Design the fixed axle for the idler rollers of a rubber track. One design must serve all twelve places in the chair, which makes 7,200 a year.

The axle stands between two 3 mm steel plates whose inner faces are 40 mm apart. Each plate has a 6.6 mm hole or slot on the axle's line. At most places an M6 x 12 screw comes through the plate. At the tensioning roller an M6 x 20 comes through the plate and a 6 mm cam.

The roller turns on two 6000 bearings (10 x 26 x 8 mm). Their inner faces are 22 mm apart, centred between the plates, and a 1 mm shim ring fills the space from each bearing to its plate. The roller's bore between the bearings is 22 mm.

A stair edge under the roller loads it with up to 1,180 N. The belt pulls too: the gearmotor's peak of 150 N m, on a sprocket of 49 mm pitch radius, makes 3.1 kN. At the nose roller the belt turns through 158°, so its two runs together load the axle with 6.0 kN. Expect rain and grit.

Bearings, shims and plates fix the stack: 22 + 2 x 8 + 2 x 1 = 40 mm. The axle is exactly that long, so the end screws clamp it firmly between the plates while the bearings stay free of the clamping force.

A 13 mm shoulder, 22 mm long, keeps the bearings apart. It touches only their inner rings and clears the roller's bore. The journals are 10 mm.

Each end is tapped M6, 13 mm deep. The longest screw enters 11 mm after the cam and plate, so the same axle suits every place.

The nose roller is the worst place: belt and stair edge together come to about 6.3 kN. Half the load, 3.2 kN, acts at each bearing, 5 mm from the plate. That is 16 N m on a 10 mm journal with a 6 mm hole, or about 185 MPa, less than half the yield strength of drawn free-cutting bar. The axle's strength isn't the issue, so I choose free-cutting steel bar, turned in a collet, since 7,200 a year makes cycle time count. Zinc plating handles the rain.

The bearings are the weak spot: 3.2 kN is well over a 6000's static rating of about 2 kN. Before the chair is built, the track motors' peak must be limited to 85 N m, still above their rated 70 N m, which keeps each bearing just under 2 kN. The clamp's friction holds only about 1.5 kN at each end, so at that peak the axle can shift until its M6 screws bear in their holes. They are strong enough for it, but need thread lock.

CAD program (CadQuery, mm):

```python
"""Roller axle."""

import cadquery as cq

BEAM_GAP = 40
ROLLER_W = 38
AXLE_D, ROLLER_BEARING = 10, (10, 26, 8)  # 6000 bearing


def both_ends(half):
    """A profile that is the same on both sides of z = 0."""
    return [*half, *[(r, -z) for r, z in half[::-1]]]


BEARING_SEAT = ROLLER_W / 2 - ROLLER_BEARING[2]
AXLE = [(AXLE_D / 2 - 0.4, BEAM_GAP / 2), (AXLE_D / 2, BEAM_GAP / 2 - 0.4), (AXLE_D / 2, BEARING_SEAT), (6.5, BEARING_SEAT)]
AXLE_THREAD = 13


def tapped_end(d, pitch, z, depth):
    """The profile of a blind tapped hole that goes down from z."""
    core, floor = (d - pitch) / 2, z - depth - 2 * pitch
    return [(0, floor - 0.6 * core), (core, floor), (core, z - depth), (d / 2, z - depth), (d / 2, z)]


profile = both_ends(tapped_end(6, 1, BEAM_GAP / 2, AXLE_THREAD) + AXLE)

result = cq.Workplane("XZ").polyline(profile).close().revolve(360, (0, 0, 0), (0, 1, 0))
```
